A telescoping boom's inner steel tube, 80 x 100 mm with a 6 mm wall and 12 mm corner radii, slides 600 mm inside another whose bore is 88 x 108 mm. Eight pads guide its tail, two on each face, as near to the corners as the flats allow, because a pane held to one side twists the boom. The first 250 mm of the tail is free for them. Each sits on a 1.5 mm steel shim and should run with 0.3 mm of play; the worst one carries 24 kN. They run dry, with some dust and water, and are replaced in a workshop. At 1,600 a year, no moulding tool is planned.

The gap between the tubes is 4 mm. Shim and play leave 2.2 mm for the pad, too little for screw heads. The pad therefore holds itself: four 14 mm pegs, in one piece with it, press through the shim into holes in the tube's wall. Sliding at a friction of 0.2 loads them with 4.8 kN, or 8 MPa in shear.

Acetal slides dry on steel and is the softer partner, so the cheap pad wears and not the tube. At 140 x 22 mm it carries 24 kN at 7.8 MPa. The flat of the narrow face is 56 mm wide, so two pads of 22 mm lie right out to the corner radii with 12 mm between them.

Pegs and outline are milled from plate in one set-up with the running face down, which keeps the thickness even. The pegs' ends are chamfered for pressing in.

The part in build123d (millimetres):

```python
"""Wear pad."""

import math
from functools import cache
from build123d import *

PRESS = 0.08
OUTER = (100, 120)
INNER = (80, 100)
BOOM_WALL = 6
WEAR_PAD = (140, 22, 10)
WEAR_PEGS, WEAR_PEG = range(-54, 55, 36), 14
SHIM_T, WEAR_PLAY = 1.5, 0.3  # shims of 0.2 to 3 set each pad to this play in the outer tube, whose seam is scarfed inside


def sin(a):
    return math.sin(math.radians(a))


def tan(a):
    return math.tan(math.radians(a))


def path(points, closed=True):
    """Lines through (x, y) or (x, y, r): r rounds that corner, and a negative r chamfers it."""
    spots, runs = [Vector(p[0], p[1]) for p in points], []
    for k, (p, here) in enumerate(zip(points, spots)):
        r = p[2] if len(p) > 2 else 0
        if not r:
            runs.append((here, None, here))
            continue
        back, on = (spots[k - 1] - here).normalized(), (spots[(k + 1) % len(spots)] - here).normalized()
        half = back.get_angle(on) / 2
        a, b = (here + way * (r / tan(half) if r > 0 else -r) for way in (back, on))
        runs.append((a, Edge.make_three_point_arc(a, here + (back + on).normalized() * (r / sin(half) - r), b) if r > 0 else Edge.make_line(a, b), b))
    edges = []
    for k, (_, corner, b) in enumerate(runs):
        edges += [corner] if corner else []
        if (closed or k + 1 < len(runs)) and (runs[(k + 1) % len(runs)][0] - b).length > 1e-6:
            edges.append(Edge.make_line(b, runs[(k + 1) % len(runs)][0]))
    return edges


def outline(points):
    return Face(Wire(path(points)))


def rectangle(x0, x1, y0, y1, r=0):
    return outline([(x0, y0, r), (x1, y0, r), (x1, y1, r), (x0, y1, r)])


def slab(face, t, z=0, mode=Mode.ADD, on=Plane.XY):
    extrude(on.offset(z) * face, t, dir=on.z_dir, mode=mode)


def block(x0, x1, y0, y1, z0, z1, r=0, mode=Mode.ADD):
    slab(rectangle(x0, x1, y0, y1, r), z1 - z0, z0, mode)


def lathe(profile, on=Plane.XY, mode=Mode.ADD):
    """A body of revolution about the plane's normal, from (r, z) corners."""
    revolve(on * (Plane.XZ * outline(profile)), Axis(on.origin, on.z_dir), mode=mode)


PAD_GAP = (OUTER[0] - INNER[0]) / 2 - BOOM_WALL


@cache
def make_wear_pad():
    """z = 0 is the inner tube's face"""
    (length, width, height), r, top = WEAR_PAD, (WEAR_PEG + PRESS) / 2, PAD_GAP - WEAR_PLAY
    with BuildPart() as piece:
        block(-length / 2, length / 2, -width / 2, width / 2, SHIM_T, top, 4)
        for x in WEAR_PEGS:
            lathe([(0, top - height), (r, top - height, -0.8), (r, SHIM_T), (0, SHIM_T)], Plane((x, 0, 0)))
    return piece.part


result = make_wear_pad()
```
